The torso's frame stands on the waist column, and this part joins the two. Take the column's axis and its top face as datum, y back.

The column ends in a 78 mm face with a 50 mm spigot, 3 mm high, and eight M5 threads on a 64 mm circle, which straddle the y axis at 22.5° to each side. The frame's front and back plates stand upright with their inner faces at y ±40. They are 3 mm thick and 170 mm wide here, and have 4.5 mm holes for M4 screws at x ±48 and ±72, 4 mm above the datum. A battery, 156 × 76 mm, stands directly on top from z 8, so nothing may rise above that.

Worst case is a push of 200 N on the head, 647 mm above the datum: about 130 N m of bending goes from the plates into the column. We build 100 a year.

Plate and column meet at right angles, so a flat plate with threaded edges does the whole job. I mill it from 7075, 160 × 80 × 8 mm, left bare.

The centre is bored 50 mm for the spigot. Eight countersunk M5 hold it to the column; their heads lie flush under the battery. The 130 N m puts 4 × 130 / (8 × 0.064) = 1,020 N on the most loaded screw.

Each long edge has four M4 threads, 11 mm deep, at mid-thickness. The same moment is a couple of 130 / 0.08 = 1,630 N between the plates, or 406 N a screw.

Two windows of 28 × 48 mm lighten the plate. They stop at y ±24, which leaves 3.6 mm behind the ends of the edge holes, and their corners have the cutter's 6.5 mm radius.

CAD program (CadQuery, mm):

```python
"""Frame floor. The column's top face, the datum, lies at z = 128 here."""

import cadquery as cq

PITCH = {2: 0.4, 2.5: 0.45, 3: 0.5, 4: 0.7, 5: 0.8, 6: 1, 8: 1.25}
CORE = {2: 1.6, 2.5: 2.05, 3: 2.5, 4: 3.3, 5: 4.2, 6: 5, 8: 6.8}
CLEAR = {2: 2.2, 2.5: 2.9, 3: 3.4, 4: 4.5, 5: 5.5, 6: 6.6, 8: 9}
LEAD_IN = 0.5  # chamfer on every seat, pilot and pin
WAIST_TOP_BOLTS = (5, 8, 64)
FRAME_Y = 40
FLOOR = (128, 136)
FLOOR_SCREWS = (-72, -48, 48, 72)

thickness = FLOOR[1] - FLOOR[0]

# plate with its central bore, which has its lead-in from below
plate = (
    cq.Workplane("XY", origin=(0, 0, FLOOR[0]))
    .box(160, 2 * FRAME_Y, thickness, centered=(True, True, False))
    .faces(">Z").workplane()
    .hole(50)
    .faces("<Z").edges("%CIRCLE")
    .chamfer(LEAD_IN)
)

# windows
windows = (
    cq.Workplane("XY", origin=(0, 0, FLOOR[0]))
    .pushPoints([(-59, 0), (59, 0)])
    .rect(28, 48)
    .extrude(thickness)
    .edges("|Z")
    .fillet(6.5)
)
plate = plate.cut(windows)

# countersunk bolt circle, which straddles +y
d, count, circle = WAIST_TOP_BOLTS
plate = (
    plate.copyWorkplane(cq.Workplane("XY", origin=(0, 0, FLOOR[1])))
    .polarArray(circle / 2, 90 + 180 / count, 360, count)
    .cskHole(CLEAR[d], 2 * (1.12 * d + 0.03), 90)
)

# edge threads
thread, depth = 4, 11
for way in (1, -1):
    edge = cq.Plane(origin=(0, way * FRAME_Y, sum(FLOOR) / 2), xDir=(1, 0, 0), normal=(0, way, 0))
    plate = (
        plate.copyWorkplane(cq.Workplane(edge))
        .pushPoints([(x, 0) for x in FLOOR_SCREWS])
        .cboreHole(CORE[thread], thread, depth, depth + 2 * PITCH[thread])
    )

result = plate
```
